The sprocket drives a rubber track by the steel bars inside it.

- Track: 72 mm pitch. Windows 38 mm long and 26 mm wide take the teeth. The belt is 18 mm thick, with 7 mm cleats outside it, and its cords lie 12 mm from the inner face.
- Hub: 55.85 mm pilot, flat flange, six M8 threads on a 78 mm circle.
- The shaft turns at 75 rpm and gives 170 N m steadily. The track must run at 2.5 km/h or more and pull 1,500 N or more at that torque.
- Worst load: 320 N m, in either direction.
- Runs in sand, mud and stones, without lubrication.
- Replaceable without disturbing the hub.
- 100 a year.

The tooth count follows from speed and pull. Nine teeth of 72 mm give a 103 mm pitch radius, 2.9 km/h and 1,650 N. Ten would pull only 1,480 N; eight would make 2.6 km/h, with only 4% in hand.

The belt rests on a root radius of 91 mm, which puts its cords on the pitch circle. The teeth reach 111 mm, right through the carcass but short of the cleats' tops. They are about 26 mm wide at the root in a 38 mm window. That leaves room for mud, at the price of some backlash on reversing. With all 3.1 kN at the tip of one tooth, the root sees about 37 MPa, so wear decides the material, not strength.

The sprocket is therefore laser cut from 15 mm plate of 450 HB, hard as delivered. The screw holes are drilled and the 56 mm pilot is bored afterwards. Nine 24 mm holes take out half a kilogram.

CAD program (CadQuery, mm):

```python
"""Sprocket."""

from math import hypot
import cadquery as cq

TEETH, ROOT_R, TIP_R, SPROCKET_T, SPROCKET_HOLE = 9, 91, 111, 15, (24, 68)
HUB_PILOT_D = 56
HUB_PCD = 78
HUB_BOLTS = 6


def make_sprocket():
    """Its teeth stand in the track's windows and drive the steel bars between them."""
    tooth = (
        cq.Workplane("XY")
        .polyline([(ROOT_R - 8, -16), (TIP_R, -6), (TIP_R, 6), (ROOT_R - 8, 16)])
        .close()
        .extrude(SPROCKET_T)
        .edges("|Z")
        .edges(">X")
        .fillet(4)
    )

    sprocket = cq.Workplane("XY").circle(ROOT_R).extrude(SPROCKET_T)
    for k in range(TEETH):
        sprocket = sprocket.union(tooth.rotate((0, 0, 0), (0, 0, 1), 360 * k / TEETH))

    return (
        sprocket.edges("|Z")
        .filter(lambda e: abs(hypot(e.Center().x, e.Center().y) - ROOT_R) < 0.01)
        .fillet(5)
        .faces(">Z")
        .workplane(origin=(0, 0, SPROCKET_T))
        .hole(HUB_PILOT_D)
        .polarArray(SPROCKET_HOLE[1], 0, 360, TEETH)
        .hole(SPROCKET_HOLE[0])
        .polarArray(HUB_PCD / 2, 30, 360, HUB_BOLTS)
        .hole(9)
    )


result = make_sprocket()
```
